- The upper half of a rectangular vacuum chamber; a matching lower half meets it at mid-height.
- Datum: front rim, mid-height.
- A door gasket seals on the rim along a line 390 mm wide, 185 mm above mid-height, with 15 mm corner radii.
- The back plate's inner face is 447 mm behind the rim.
- Stiffening rings, 6 mm thick and cut to suit the outside, start 18.5, 139, 243 and 347 mm back.
- Left side, 123 mm up: four 19.05 mm tubes at 89, 191, 293 and 395 mm back.
- Right side: 14 mm spigots at 193 and 297 mm back, 133 mm up, and at 297 mm back, 43 mm up; 6 mm tubes at 79 and 109 mm back, 43 mm up.
- Load: 1 bar from outside. A press inside pushes the ceiling up with as much as 7 kN at times.
- Water vapour, dilute acetonitrile, detergent. 300 a year.

One folded plate gives a ceiling and two sides with no seam in the corners, so the two halves meet in only two straight welds, at mid-height. I use 6 mm 304 stainless, laser-cut with all its ports and then bent. It stands the vapour and welds well.

Between rings the widest clear strip is 114.5 mm, so its local stress is 0.1 x 114.5² / (2 x 6²) = 18 MPa; the rings carry the long span. The plate's own edge is the sealing rim, 6 mm wide. Bending swells this edge at the corners and the two seams cross it, so the rim must be ground flat once the halves and rings are welded. The press's 7 kN acts against about 17 kN of air on the ceiling, so it relieves it.

The corners have a 12 mm inside radius, twice the thickness, which puts the rim's middle on the gasket's 15 mm. Holes are 0.2 to 0.3 mm over their tubes and spigots, for welding, and all lie clear of the rings.

CAD program (OpenSCAD, mm):

```openscad
// Upper shell. The origin is at mid-height, 17 mm behind the front rim; y runs toward the back.
// The ports' heights are counted from the bench, AXIS below mid-height.

$fn = 96;

AXIS = 487;
ROOM_W = 384;
ROOM_H = 364;
ROOM_R = 12;
PLATE = 6;
RIM = -17;
BACK = 430;
WALL = ROOM_W / 2 + PLATE;
VALVES = [for (i = [0:3]) 72 + 102 * i];
VALVE_Z = 610;
PORT_D = 19.05;  // 3/4 inch tubes in the left side
GAUGE = [280, 620];
BLEED = [176, 620];
DUMP = [280, 530];
AIR_STUBS = [[62, 530], [92, 530]];
eps = 0.01;

module rounded(w, h, r) {
    offset(r = r) square([w - 2 * r, h - 2 * r], center = true);
}

// Holes along x through a side plate whose low side is at x; points are [y, z].
module holes(x, points, d) {
    for (p = points)
        translate([x - eps, p[0], p[1] - AXIS])
            rotate([0, 90, 0])
                cylinder(d = d, h = PLATE + 2 * eps);
}

// A bent strip: the upper half of the plate around the room.
module shell() {
    translate([0, BACK, 0])
        rotate([90, 0, 0])
            linear_extrude(BACK - RIM)
                difference() {
                    rounded(2 * WALL, ROOM_H + 2 * PLATE, ROOM_R + PLATE);
                    rounded(ROOM_W, ROOM_H, ROOM_R);
                    translate([-WALL - 1, -ROOM_H])
                        square([2 * WALL + 2, ROOM_H]);
                }
}

difference() {
    shell();
    holes(-WALL, [for (y = VALVES) [y, VALVE_Z]], PORT_D + 0.25);
    holes(WALL - PLATE, [GAUGE, BLEED, DUMP], 14.3);
    holes(WALL - PLATE, AIR_STUBS, 6.2);
}
```
